This piece closes the outer end of a motorised finger tube, keeps the motor on its seat and backs up the finger's middle joint. Positions run along the tube's axis from the knuckle pivot.

- Tube: 12 mm outside, 10 mm bore, open end at 51. A finger's tube has a slot 6.4 mm wide in its palm side, from 43.6 to that end.
- Motor: ends at 42.2. A sponge pad, 2 mm thick when free, lies behind it and must be squeezed by about 30%.
- Joint axis: crosswise at 47.5. A bush with a 4 mm seat enters 2.5 mm from each side and brings up to 240 N. The thumb has a 4 mm pin right through instead.
- Round the joint axis sits a torsion spring, 5.5 mm across and 5.9 mm long, put in from the palm side. Its long leg, of 0.5 mm wire and 2.7 mm off centre, points forward and 33 degrees down, and swings further down. Its short leg, as far off centre on the other side, points to the palm and must be stopped toward the motor.
- The next segment's fork sweeps round the joint at a radius of 8.2 mm.
- 1,000 a year.

The pad sets the inner face: 42.2 plus 1.4 mm of squeezed sponge puts it at 43.6. From there a 9.96 mm spigot fills the bore up to a shoulder on the tube's end, so the squeeze needs no adjusting.

The tube's wall is only 1 mm thick, too little for a bush alone. The 4 mm cross hole goes through the spigot as well, so each bush sits in 2.5 mm of metal: 240 N / (2.5 x 4) mm² = 24 MPa, easy for 6061.

The end stands 7.5 mm ahead of the joint. A square corner would reach 9.6 mm from the axis and hit the fork; a 3.8 mm radius brings it to 8.1.

The spring gets a pocket 6.4 mm square, open to the palm and ending 3 mm above the axis. A 1.6 mm slit at its side lets the long leg out forward. The pocket's rear wall, 0.7 mm thick, stops the short one. All this is a short turned piece with one reamed hole and milling from one side.

CAD program (CadQuery, mm):

```python
"""Dome. Closes the tube and presses the motor's pad; the middle joint's bushes pass through tube and dome, and the return spring lies between them.

z runs along the tube's axis from the knuckle pivot, and +x points to the palm.
"""

import cadquery as cq

WORM_SHOULDER = 4.85
GUIDE_L = 2.35
MOTOR_D = 9.96
MOTOR_WALL = 1.5
WALL_X = WORM_SHOULDER + GUIDE_L
MOTOR_X = WALL_X + MOTOR_WALL
GEARHEAD_L = 12.5
MOTOR_L = 18
ENCODER_L = 3
MOTOR_TAIL = MOTOR_X + GEARHEAD_L + MOTOR_L + ENCODER_L
PAD_ROOM = 1.4
TUBE_D = 12
TUBE_END = 51
MIDDLE_X, DOME_END, DOME_R, DOME_START = 47.5, 55, 3.8, MOTOR_TAIL + PAD_ROOM
MIDDLE_SEAT = 4
BREAK = 0.3
SPRING_ROOM = 6.4
SPRING_ROOM_TOP = 3
SPRING_ROOM_R = 1.05
ARM_WAY_W = 1.6
ARM_WAY_TOP = 1.3


def spring_room():
    """The return spring's room, open toward +x."""
    return (
        cq.Workplane("YZ", origin=(-SPRING_ROOM_TOP, 0, MIDDLE_X))
        .rect(SPRING_ROOM, SPRING_ROOM)
        .extrude(TUBE_D)
        .edges("|X")
        .fillet(SPRING_ROOM_R)
    )


def arm_way():
    """The slit in which the return spring's long leg swings, open toward +x."""
    length = DOME_END - MIDDLE_X + ARM_WAY_W
    return (
        cq.Workplane("YZ", origin=(-ARM_WAY_TOP, 0, MIDDLE_X))
        .center((SPRING_ROOM - ARM_WAY_W) / 2, length / 2)
        .slot2D(length, ARM_WAY_W, 90)
        .extrude(TUBE_D)
    )


spigot, r, start = MOTOR_D / 2, TUBE_D / 2, DOME_START
dome = (
    cq.Workplane("XZ")
    .moveTo(0, start)
    .lineTo(spigot - BREAK, start)
    .lineTo(spigot, start + BREAK)
    .lineTo(spigot, TUBE_END)
    .lineTo(r, TUBE_END)
    .lineTo(r, DOME_END - DOME_R)
    .tangentArcPoint((r - DOME_R, DOME_END), relative=False)
    .lineTo(0, DOME_END)
    .close()
    .revolve(360, (0, 0, 0), (0, 1, 0))
)
middle_seat = (
    cq.Workplane("XZ", origin=(0, 0, MIDDLE_X))
    .circle(MIDDLE_SEAT / 2)
    .extrude(TUBE_D / 2, both=True)
)

result = dome.cut(middle_seat).cut(spring_room()).cut(arm_way())
```
